Two upright plates, 52 apart, form each track's frame on a 390 kg robot; all four are alike. Positions are (x rearward, z up) in mm.

- M10 arm pivots: (-562,201.5), then six from (-432,232), pitch 165.
- M10 damper bolts: (-488.7,296), then six from (-319.4,283.7), pitch 165.
- Roller spindles, 15: (-530,145), (-278,360.6), (44,344), (462,322.4).
- Pilots, 16: (-338,342), (-100,330), (125,316), (385,310), (-605.3,225.4).
- M8 pins: (-395,300), (-243,283), (240,262), (400,288).
- Idler slider: M10 bolts at x -526 and -492, z 330 and 356, moving 22 forward and 30 back. It carries the idler, 176 across, at (-642,324), whose 26.5 spacers cross the plates' plane and move with it.
- Jack block: M10 at (-436,326) and (-436,360). It is tapped for the M12 screw that pushes the slider. A spanner must reach the screw's lock nut, behind x -423, and its head, 7.5 thick, which starts at x -390 and moves with the slider.

The track's inner face passes 32.6 above the upper spindles and, on its slanting front run down from the idler, 38 ahead of the lowest one. Its lugs hang 16 below that face, directly over the plates. The whole weight may rest on one track. 480 a year.

Every wheel, damper and roller hangs on these plates, so hole positions matter most. Laser cutting places them all in one flat 6 mm S355 blank, with no bends and no fixture. Powder coat follows.

The top edge stays 29 under the track's inner face, 13 below the lugs' tips. Only ears of 12.5 radius rise round the spindles, and they still clear the lugs by 4. The lower edge hangs down as a tongue round each rear pivot.

Each row of slider bolts shares one slot, 10.6 wide and 86 between end centres: 34 between the bolts plus 52 of travel. A 62 × 36 window beside the jack block lets a spanner reach its lock nut and the screw's head. With the slider more than 21 back, the head starts to pass behind the window; the nut, run back and locked hard against the head with a second spanner before that, then turns the screw both ways.

Holes are 10.4 for M10, 8.4 for M8, 15.3 for spindles and 16.3 for pilots. These clearances let a stack with many bolts go together. Two further windows measure 56 × 26.

The part in FreeCAD (millimetres):

```python
"""Side plate, drawn lying flat: y here is the height z, and z runs through the plate's thickness."""

from math import acos, atan2, cos, degrees, dist, radians, sin, tan
import FreeCAD as App
import Part
from FreeCAD import Vector

TRACK_T = 26
LUG_H = 16
WHEEL_D = 142
WHEEL_Z, WHEEL_PITCH = TRACK_T + WHEEL_D / 2, 165
WHEELS = [(-419, 119)] + [(-271 + k * WHEEL_PITCH, WHEEL_Z) for k in range(6)]
ARM_L = 210
LEAD_ARM_L = 165
ARM_LENGTHS = [LEAD_ARM_L] + [ARM_L] * 6
EYE_BACK = 80
EYE_RISE = 20
ARM_DROOP, DAMPER_LEAN = [30] + [40] * 6, [-5] + [0] * 6
DAMPER_L = 120
PLATE_T = 6
PLATE_DROP, PLATE_EAR = LUG_H + 13, 12.5
SLIDE_SEAT = 8.5
STAY_AT = 110
STAY_SEAT = 13.5
FRAME_PILOT = 16
IDLER = (-642, 324)
IDLER_D = 176
SPROCKET = (634, 268)
SPROCKET_ROOT = 78
APPROACH, APPROACH_D = (-530, 145), 76
ROLLER_X = (-278, 44, 462)
ROLLER_D = 66
SLIDER_BOLTS = [(x, z) for x in (-526, -492) for z in (330, 356)]
JACK_X = -436
JACK_Z = 343
TAKE_UP, LET_OFF = 22, 30  # the idler's travel forward, to tension the track, and back, to get it off
JACK_WINDOW = (62, 36)  # for a spanner
JACK_BOLTS = [(JACK_X, JACK_Z + s * 17) for s in (-1, 1)]
POSTS = [(-338, 342), (-100, 330), (125, 316), (385, 310)]
SKIRT_PINS = [(-395, 300), (-243, 283), (240, 262), (400, 288)]
UP = Vector(0, 0, 1)


def polar(r, angle, about=(0, 0)):
    return about[0] + r * cos(radians(angle)), about[1] + r * sin(radians(angle))


def outline(points, r):
    """Face of a polygon with all its corners rounded to radius r."""
    points = [Vector(x, y, 0) for x, y in points]
    corners = []
    for before, p, after in zip(points[-1:] + points[:-1], points, points[1:] + points[:1]):
        u = (before - p).normalize()
        v = (after - p).normalize()
        half = u.getAngle(v) / 2
        middle = (u + v).normalize() * (r / sin(half) - r)
        corners.append((p + u * (r / tan(half)), p + middle, p + v * (r / tan(half))))
    edges = []
    for corner, following in zip(corners, corners[1:] + corners[:1]):
        edges.append(Part.Arc(*corner).toShape())
        edges.append(Part.LineSegment(corner[2], following[0]).toShape())
    return Part.Face(Part.Wire(edges))


def window(x, z, length, height, r):
    a, b = length / 2, height / 2
    return outline([(x - a, z - b), (x + a, z - b), (x + a, z + b), (x - a, z + b)], r).extrude(UP * PLATE_T)


def slot(x1, x2, z, width):
    r = width / 2
    return Part.Face(Part.Wire([
        Part.LineSegment(Vector(x1, z - r, 0), Vector(x2, z - r, 0)).toShape(),
        Part.Arc(Vector(x2, z - r, 0), Vector(x2 + r, z, 0), Vector(x2, z + r, 0)).toShape(),
        Part.LineSegment(Vector(x2, z + r, 0), Vector(x1, z + r, 0)).toShape(),
        Part.Arc(Vector(x1, z + r, 0), Vector(x1 - r, z, 0), Vector(x1, z - r, 0)).toShape(),
    ])).extrude(UP * PLATE_T)


def discs(points, d):
    return [Part.makeCylinder(d / 2, PLATE_T, Vector(x, y, 0)) for x, y in points]


def tangent_angle(a, b):
    """Direction of the outward normal where a belt runs anticlockwise from wheel a to wheel b, each (x, z, radius)."""
    return degrees(atan2(b[1] - a[1], b[0] - a[0]) - acos((a[2] - b[2]) / dist(a[:2], b[:2])))


PIVOTS = [polar(length, 180 - a, w) for w, a, length in zip(WHEELS, ARM_DROOP, ARM_LENGTHS)]
DAMPER_FEET = [polar(EYE_RISE, 90 - a, polar(EYE_BACK, 180 - a, w)) for w, a in zip(WHEELS, ARM_DROOP)]
DAMPER_HEADS = [polar(DAMPER_L, 90 - a, f) for f, a in zip(DAMPER_FEET, DAMPER_LEAN)]
LOOP = [(*SPROCKET, SPROCKET_ROOT), (*IDLER, IDLER_D / 2), (*APPROACH, APPROACH_D / 2)]
LOOP_ANGLES = [tangent_angle(a, b) for a, b in zip(LOOP, LOOP[1:])]


def under_track(x, depth):
    """The point at x that lies so far under the track's top run."""
    a = radians(LOOP_ANGLES[0])
    return x, IDLER[1] + (IDLER_D / 2 - depth - (x - IDLER[0]) * cos(a)) / sin(a)


SPINDLE_DEPTH = ROLLER_D / 2 - 0.4
SPINDLES = [APPROACH] + [under_track(x, SPINDLE_DEPTH) for x in ROLLER_X]
FRONT_RUN = App.Placement(Vector(*APPROACH, 0), App.Rotation(UP, LOOP_ANGLES[1] - 90))  # x along the run, y toward the track


def spot(frame, x, y):
    p = frame.multVec(Vector(x, y, 0))
    return p.x, p.y


STAY = spot(FRONT_RUN, STAY_AT, SLIDE_SEAT - STAY_SEAT)

side = APPROACH_D / 2 - PLATE_DROP
nose = [spot(FRONT_RUN, *p) for p in ((STAY_AT + 16, -36), (STAY_AT + 16, side), (-14, side), (-14, -14))]
edge = [under_track(530, PLATE_DROP), under_track(-590, PLATE_DROP), *nose, (-502, 250)]
for x, z in PIVOTS[1:]:
    edge += [(x - 46, 250), (x - 18, z - 21), (x + 18, z - 21), (x + 46, 250)]
plate = outline(edge + [(530, 250)], 10).extrude(UP * PLATE_T)
plate = plate.fuse(discs(SPINDLES, 2 * PLATE_EAR)).removeSplitter()

front, back = SLIDER_BOLTS[0][0] - TAKE_UP, SLIDER_BOLTS[-1][0] + LET_OFF
cutters = [slot(front, back, z, 10.6) for _, z in SLIDER_BOLTS[:2]]
cutters += [window(x, z, 56, 26, 5) for x, z in ((-195, 325), (255, 312))]
cutters.append(window(JACK_X + 12.5 + JACK_WINDOW[0] / 2, JACK_Z, *JACK_WINDOW, 5))
cutters += discs(PIVOTS + DAMPER_HEADS + JACK_BOLTS, 10.4)
cutters += discs(SPINDLES, 15.3)
cutters += discs([*POSTS, STAY], FRAME_PILOT + 0.3)
cutters += discs(SKIRT_PINS, 8.4)

result = plate.cut(cutters)
Part.show(result)
```
